Wanted: the body of a sealed housing for a thermal camera, which tilts at the side of a patrol robot's head. Distances are from the tilt axis; the camera looks forward.
- The camera and its bracket are 80 mm wide and 130 mm long, and reach 40 mm above and 46 mm below the line of sight. The lead leaves at the back.
- A hub flange, 56 mm across, meets the inner side 60 mm from the line of sight. It has a 27.9 mm spigot and four M4 screws on a 46 mm circle.
- A 25 mm locknut inside, on the hub's end, is tightened once the housing is on.
- Flat plates close both ends, with four M4 screws on 106 x 56 mm.
- A sunshield is held on top and on the outer side by M4 screws, 112 mm behind and 80 mm ahead of the axis.
- The robot's body passes 190 mm below the axis.
- Tilt torque up to 14 N m; IP54; 120 a year.

Every screw wants thick metal, and everything else wants to be light. An extrusion gives both along its whole length. 120 housings need about 28 m of it a year, and milling so deep a hollow from solid would cost far more.

The section is an octagon, 120 mm across flats, which puts the inner side at 60 mm. Its slanted corners save metal, and its ends swing within about 155 mm of the axis, clear of the body. The slanted walls are 2.2 mm thick. The sides are 5 mm where hub and shield are screwed on, with thicker lands for the end screws and the same 5 mm along the top's middle.

I saw it to 230 mm, 143 behind the axis and 87 ahead. Four hub screws share 14 N m with about 150 N each, little for M4 in 5 mm. The 28 mm hole goes through both sides, so a socket reaches the locknut from outside, before the camera goes in. A blind rubber grommet for a 28 mm hole and a 5 mm wall then closes the outer one; left open, it would let in rain and dust.

The part in CadQuery (millimetres):

```python
"""Thermal tube."""

import math
import cadquery as cq

PITCH = {3: 0.5, 4: 0.7, 5: 0.8, 6: 1, 8: 1.25}
TILT_PCD = 46
TILT_PILOT_D = 28
TUBE_AF, TUBE_CORNER, TUBE_BACK, TUBE_FRONT, END_SCREW_GRID = 120, 30, -143, 87, (106, 56)
TUBE_WALL, TUBE_SIDE = 2.2, 5
SHIELD_SCREWS = (-112, 80)
SHIELD_SIDE_Z = 0


def tan(angle):
    return math.tan(math.radians(angle))


def mirrored(half):
    """An outline from its half at +x."""
    return half + [(-x, y) for x, y in reversed(half) if x]


def octagon(length, width, corner):
    x, y = length / 2, width / 2
    return mirrored([(x - corner, -y), (x, corner - y), (x, y - corner), (x - corner, y)])


def tapped(d, depth):
    """A blind thread, with the tap drill's hole below it; it ends in the drill's point."""
    core, deep = (d - PITCH[d]) / 2, depth + 1.5 * PITCH[d] + 0.2
    profile = [(0, 0), (d / 2, 0), (d / 2, -depth), (core, -depth), (core, -deep), (0, -deep - core / tan(59))]
    return cq.Workplane("XZ").polyline(profile).close().revolve(360, (0, 0, 0), (0, 1, 0)).val()


def tube_section():
    """Outline and bore of the extrusion, which is thicker where screws go in."""
    half, (x, z) = TUBE_AF / 2, (v / 2 for v in END_SCREW_GRID)
    slant = TUBE_AF - TUBE_CORNER - TUBE_WALL * math.sqrt(2)
    quarter = [
        (half - TUBE_SIDE, z - 7),
        (x - 4.5, z - 4),
        (x - 4.5, z + 4),
        (slant - z - 6, z + 6),
        (slant - half + TUBE_WALL, half - TUBE_WALL),
        (8, half - TUBE_WALL),
        (5.5, half - TUBE_SIDE),
    ]
    return octagon(TUBE_AF, TUBE_AF, TUBE_CORNER), mirrored([(u, -v) for u, v in reversed(quarter)] + quarter)


TUBE_ENDS = [
    cq.Plane(origin=(0, TUBE_BACK, 0), xDir=(1, 0, 0), normal=(0, -1, 0)),
    cq.Plane(origin=(0, TUBE_FRONT, 0), xDir=(-1, 0, 0), normal=(0, 1, 0)),
]


def make_thermal_tube():
    skin, bore = tube_section()
    part = (
        cq.Workplane("XZ", origin=(0, TUBE_FRONT, 0))
        .polyline(skin).close()
        .polyline(bore).close()
        .extrude(TUBE_FRONT - TUBE_BACK)
    )

    thread = tapped(4, 11.2)
    for end in TUBE_ENDS:
        part = part.cut(
            cq.Workplane(end)
            .rarray(*END_SCREW_GRID, 2, 2)
            .eachpoint(lambda loc: thread.moved(loc), useLocalCoordinates=True)
        )

    # The top and the outer side, with the sunshield's screws along the tube
    top = (
        cq.Workplane("XY", origin=(0, 0, TUBE_AF / 2))
        .pushPoints([(0, y) for y in SHIELD_SCREWS])
        .circle(4 / 2)
        .extrude(-TUBE_SIDE)
    )
    outer = (
        cq.Workplane("YZ", origin=(TUBE_AF / 2, 0, SHIELD_SIDE_Z))
        .pushPoints([(y, 0) for y in SHIELD_SCREWS])
        .circle(4 / 2)
        .extrude(-TUBE_SIDE)
    )
    part = part.cut(top).cut(outer)

    inner = cq.Workplane("YZ", origin=(-TUBE_AF / 2, 0, 0))
    pilot = inner.circle(TILT_PILOT_D / 2).extrude(TUBE_AF)  # for the hub's pilot, and across from it for the locknut's socket
    screws = inner.polarArray(TILT_PCD / 2, 45, 360, 4).circle(4 / 2).extrude(TUBE_SIDE)
    return part.cut(pilot).cut(screws)


result = make_thermal_tube()
```
